- Holds down the outer ring of a gripper's thrust bearing. The lead screw pulls up on that ring with 550 N at most.
- Datum: the bearing's axis, and the top of its outer ring as height 0.
- The ring is 19 mm outside, with a 0.3 mm chamfer; its seal begins at 16 mm diameter and must not be touched. It stands 0.05 mm above the tower round it.
- The tower's top is 26 × 36 mm with 7.5 mm corners and has four M3 threads on an 18.6 mm square.
- Two 3 mm guide rods pass at 13.5 mm either side of the axis, along the tower's long side.
- A lock nut, 15 mm across its corners, turns inside the ring's circle.
- A travelling nut comes down to height 2.9 mm. Its body is 11 mm wide and lies along the tower's long side; a 4 mm arm leaves the middle of each flank, with 5.2 mm fillets at its root.
- Yearly need: 400, in a dry, closed housing.

There is less than 3 mm of height for a plate that carries 550 N, so I use 2 mm stainless 304, which leaves 0.9 mm under the travelling nut. The piece is flat and has no threads or seats, so laser cutting makes it complete.

The bore is 16.5 mm. It stays clear of the seal, bears on the 0.95 mm of flat face inside the ring's chamfer, and leaves 0.75 mm round the lock nut's corners. The outline follows the tower.

Four 3.4 mm holes take the M3 screws, which carry 550 / 4 = 138 N each. Their heads, 5.5 mm wide and 3 mm high, rise to height 5 mm, so the travelling nut comes down between them: 9.3 − 2.75 − 5.5 = 1.05 mm stays free on each side of its body, and more beside its arms. Two more 3.4 mm holes let the guide rods through with 0.2 mm all round, so the cap does not disturb their alignment. Because the ring stands 0.05 mm proud, the screws clamp the ring before the plate meets the tower.

The part in build123d (millimetres):

```python
"""Bearing cap. Clamps the thrust bearing's outer ring, which stands a little proud of the tower"""

from build123d import *

CLEARANCE = {2.5: 2.9, 3: 3.4, 4: 4.5, 6: 6.6}
SHOULDER_D = 16.5
CAP_T = 2
CAP_SCREWS_AT = 18.6
ROD_Y = 13.5
ROD_D = 3
TOWER_X = 26
TOWER_Y = 36
TOWER_CORNER = 7.5
CAP_SCREWS = [(x * CAP_SCREWS_AT / 2, y * CAP_SCREWS_AT / 2) for x in (-1, 1) for y in (-1, 1)]
RODS = [(0, -ROD_Y), (0, ROD_Y)]

with BuildPart() as cap:
    with BuildSketch():
        RectangleRounded(TOWER_X, TOWER_Y, TOWER_CORNER)
        Circle(SHOULDER_D / 2, mode=Mode.SUBTRACT)
        with Locations(*CAP_SCREWS):
            Circle(CLEARANCE[3] / 2, mode=Mode.SUBTRACT)
        with Locations(*RODS):
            Circle(CLEARANCE[ROD_D] / 2, mode=Mode.SUBTRACT)
    extrude(amount=CAP_T)

result = cap.part
```
